- A shaft for a toy's gears and wheels; the hardest of its three places is on the motor.
- Measured from its lower end there: the motor's drum is centred at 12 mm, a bevel gear at 28, a large gear at 54, beams that bear it at 68, 76 and 84, and a retaining bush at 92.
- It may not pass 96 mm.
- Gears and bushes have cross-shaped holes, 4.72 mm over the tips and 1.85 mm across each arm at their tightest. They are pushed on by hand and must stay put.
- The beams have plain 4.9 mm round holes in which it turns.
- Torque 0.17 N m at 117 rpm, 0.5 N m when blocked.
- Dry, indoors.
- 300,000 a year.

The same section has to grip in a cross hole and turn in a round one. At 4.78 mm over the tips it presses by 0.06 mm into the gears and keeps 0.12 mm of play in the beams. The arms are 1.86 mm thick, so the flanks carry the torque almost without slack.

Acetal slides dry in the beams' holes. I mould it lying down, since a constant section has no draft along its length. It is 95.8 mm long, 0.1 mm short of the grid at each end, and both ends are coned to find the holes.

In torsion the cross has a constant of about 7.7 x 1.86³ / 3 = 16.5 mm⁴. At 0.17 N m the shear is 170 x 1.86 / 16.5 = 19 MPa, which is fine. At 0.5 N m it is 56 MPa, and the axle may stay twisted. The hole size allows no thicker section, so I accept that.

CAD program (CadQuery, mm):

```python
"""Axle 12. It stands along z with its middle at the origin; the lower end, from which the brief measures, is at z = -47.9."""

import cadquery as cq

PITCH = 8
AXLE_D, AXLE_ARM, AXLE_END, END_PLAY = 4.78, 1.86, 0.4, 0.1


def axle_length(low, high):
    """A length of cross axle with lead-ins at its ends."""
    level = cq.Workplane("XY", origin=(0, 0, low))
    rod = level.circle(AXLE_D / 2).extrude(high - low).faces("<Z or >Z").chamfer(AXLE_END)
    flat = level.rect(2 * AXLE_D, AXLE_ARM).extrude(high - low)
    upright = level.rect(AXLE_ARM, 2 * AXLE_D).extrude(high - low)
    return flat.union(upright).intersect(rod)


holes = 12

half = holes * PITCH / 2 - END_PLAY

result = axle_length(-half, half)
```
